The belt drive in a robot's wrist runs in an open pocket, which needs a removable lid against coolant mist and knocks. Take the first shaft's centre as datum; the second lies 61.5 mm along x. The pocket's rim is bounded outside by 30 mm radii about both centres, joined by straight sides. Its M3 threads lie 25.5 mm from the centres, at 90, 150, 210 and 270° round the first and at 270, 330, 30 and 90° round the second. A 1 mm rubber seal on the rim is squeezed to 0.85 mm, and the shaft ends stay 1 mm below the rim. The lid is on the outside of a moving wrist. 400 a year are wanted.

Since nothing rises above the rim, a flat plate is enough, with no hollow to mill. Its outline follows the rim, 121.5 × 60 mm, so no edge stands out to catch.

Along the straight sides the screws are 61.5 mm apart, and the plate has to press the rubber between them. I make it 4 mm thick for that. In 6061-T6 it weighs under 80 g, which matters at the end of an arm. Eight 3.4 mm holes take the M3 screws.

The outer edge is rounded to 1.5 mm, because the wrist moves close to people's hands during set-up and paint holds badly on a sharp edge. That rounding is why the plate is milled and not only laser cut.

The model, in FreeCAD:

```python
"""Belt cover."""

import math
import FreeCAD as App
import Part
from FreeCAD import Vector

CLEAR = {3: 3.4, 4: 4.5, 5: 5.5, 6: 6.6, 8: 9, 16: 18}
EDGE_R = 1.5


def polar(radius, angle, centre=(0, 0)):
    return Vector(centre[0] + radius * math.cos(math.radians(angle)), centre[1] + radius * math.sin(math.radians(angle)), 0)


WRIST_CENTRES = 61.5
FORK_R = 30
COVER_T = 4
COVER_SCREWS = [polar(25.5, a) for a in (90, 150, 210, 270)] + [polar(25.5, a, (WRIST_CENTRES, 0)) for a in (270, 330, 30, 90)]

left = [Vector(0, FORK_R, 0), Vector(-FORK_R, 0, 0), Vector(0, -FORK_R, 0)]
right = [Vector(WRIST_CENTRES, -FORK_R, 0), Vector(WRIST_CENTRES + FORK_R, 0, 0), Vector(WRIST_CENTRES, FORK_R, 0)]
outline = Part.Wire([
    Part.Arc(*left).toShape(),
    Part.LineSegment(left[2], right[0]).toShape(),
    Part.Arc(*right).toShape(),
    Part.LineSegment(right[2], left[0]).toShape(),
])

cover = Part.Face(outline).extrude(Vector(0, 0, COVER_T))
cover = cover.makeFillet(EDGE_R, [e for e in cover.Edges if e.CenterOfMass.z > COVER_T - 1e-3])
holes = [Part.makeCylinder(CLEAR[3] / 2, COVER_T + 1, p - Vector(0, 0, 0.5)) for p in COVER_SCREWS]
cover = cover.cut(holes)

result = cover
Part.show(result)
```
